Turning a toggle's push into the torque of a clamp arm, 380 N m at the limit, is the task of this shaft, made 15,000 times a year. From its axis and mid-plane, with x along the closed crank, an 11.98 mm pin sits at x 20, y 2 mm and takes 19 kN from a link 6 mm thick with an eye of 9 mm radius, which points to -y when shut, leans up to 20° in toward the shaft as the clamp begins to open, and then swings outward, away from the shaft, to within 26° of the crank's line; needle bearings of 22.02 mm bore, without inner rings, lie 6.2 to 16.2 mm out on both sides, and beyond them, from 17.5 to 27 mm, an arm grips 16 mm squares whose corners point along x and y. Two stops meet it at x 20, y 12 mm, 4.6 mm either side of the mid-plane, and the bearings are greased for life.

Needles run directly on this shaft, so its 21.99 mm journals must be hard and ground while the core stays tough: 16MnCr5, case-hardened. I have it upset in dies along its axis, which gathers the metal for the crank in the middle.

The crank is 12 mm thick, to pass between the bearings, with a 6.4 mm slot for the link. That leaves two cheeks of 2.8 mm. The pin is pressed into both, and 19 kN bears on them with about 320 MPa. The stops meet the middle of each cheek.

The slot's floor lies 10 mm from the pin, 1 mm clear of the link's eye, and falls away at 25° where the link leans in by up to 20°.

Each square carries 190 N m, about 220 MPa in torsion. A 16 mm square is 22.6 mm over its corners and wouldn't pass the needles, so they are turned to 21.4 mm, and a short cone leads the journal in. Centre holes in both ends serve the grinding.

The model, in build123d:

```python
"""Crank shaft. The crank points along x, as it does when the clamp is shut."""

import math
from build123d import *

LEAD_IN = 0.3
PRESS = 0.02
CRANK_X = 20
CRANK_Y = 2
PIN_D = 12
CRANK_PIN_D = PIN_D - 0.02
HEAD_T = 34
CRANK_EYE = CRANK_PIN_D - PRESS
LINK_EYE_R = 9
CLEVIS = 6.4
CRANK_T, CRANK_W, CRANK_HUB_D, CRANK_CORNER, CRANK_BLEND_R = 12, 20, 27, 6, 8
CRANK_BACK, CRANK_FLANK = CRANK_Y - CRANK_W / 2, CRANK_Y + CRANK_W / 2
CLEVIS_X, CLEVIS_KNEE, LINK_LEAN = CRANK_X - LINK_EYE_R - 1, -2, 25  # the slot's floor falls away where the link leans
JOURNAL_D = 22
JOURNAL = JOURNAL_D - 0.01
SQUARE, SHAFT_L, CENTRE_D, CENTRE_SINK_D, CENTRE_DEPTH = 16, 54, 2.5, 4, 5
SHOULDER_R = 0.5
SHOULDER_Z = HEAD_T / 2 - SHOULDER_R
CORNER_D, JOURNAL_LEAD = 21.4, 0.6  # the squares' corners pass the needles, and a cone leads the journal in


def facing(normal, points):
    """Places for holes, their z out of the face."""
    return [Plane(origin=point, z_dir=normal).location for point in points]


def box_sketch(xs, ys, radius=0):
    with BuildSketch() as s:
        with Locations(((xs[0] + xs[1]) / 2, (ys[0] + ys[1]) / 2)):
            Rectangle(abs(xs[1] - xs[0]), abs(ys[1] - ys[0]))
        if radius:
            fillet(s.vertices(), radius)
    return s.sketch


def near(shape, *points):
    """The corners of a sketch that lie at these points."""
    return [shape.vertices().sort_by_distance((*point, 0))[0] for point in points]


def led_in(d, depth):
    CounterSinkHole(d / 2, d / 2 + LEAD_IN, depth, 90)


def crank_outline():
    with BuildSketch() as s:
        add(box_sketch((0, CRANK_X + CRANK_W / 2), (CRANK_BACK, CRANK_FLANK)))
        chamfer(s.vertices().group_by(Axis.X)[-1], CRANK_CORNER)
        Circle(CRANK_HUB_D / 2)
        fillet(near(s, (CRANK_X / 2, CRANK_FLANK), (CRANK_X / 2, CRANK_BACK)), CRANK_BLEND_R)
    return s.sketch


CLEVIS_FLOOR = [(CLEVIS_X, CRANK_W), (CLEVIS_X, CLEVIS_KNEE), (CLEVIS_X - (CRANK_W + CLEVIS_KNEE) * math.tan(math.radians(LINK_LEAN)), -CRANK_W)]
JOURNAL_PROFILE = [(JOURNAL / 2, CRANK_T / 2), (JOURNAL / 2, SHOULDER_Z - JOURNAL_LEAD), (CORNER_D / 2, SHOULDER_Z)]

with BuildPart() as p:
    with BuildSketch(Plane.XZ):
        Polygon((0, CRANK_T / 2), *JOURNAL_PROFILE, (CORNER_D / 2, SHAFT_L / 2), (0, SHAFT_L / 2), align=None)
    revolve(axis=Axis.Z)
    flat = Plane.XZ * box_sketch((SQUARE / 2, JOURNAL_D), (SHOULDER_Z, SHAFT_L), SHOULDER_R)
    for angle in range(45, 360, 90):
        extrude(Rot(Z=angle) * flat, JOURNAL_D / 2, both=True, mode=Mode.SUBTRACT)
    chamfer(p.edges().group_by(Axis.Z)[-1], LEAD_IN)
    mirror(about=Plane.XY)
    extrude(crank_outline(), CRANK_T / 2, both=True)
    with BuildSketch():
        Polygon(*CLEVIS_FLOOR, (2 * CRANK_X, -CRANK_W), (2 * CRANK_X, CRANK_W), align=None)
    extrude(amount=CLEVIS / 2, both=True, mode=Mode.SUBTRACT)
    with Locations((CRANK_X, CRANK_Y, CRANK_T / 2)):
        led_in(CRANK_EYE, CRANK_T)
    with Locations(*[at for s in (1, -1) for at in facing((0, 0, s), [(0, 0, s * SHAFT_L / 2)])]):
        CounterSinkHole(CENTRE_D / 2, CENTRE_SINK_D / 2, CENTRE_DEPTH, 60)

result = p.part
```
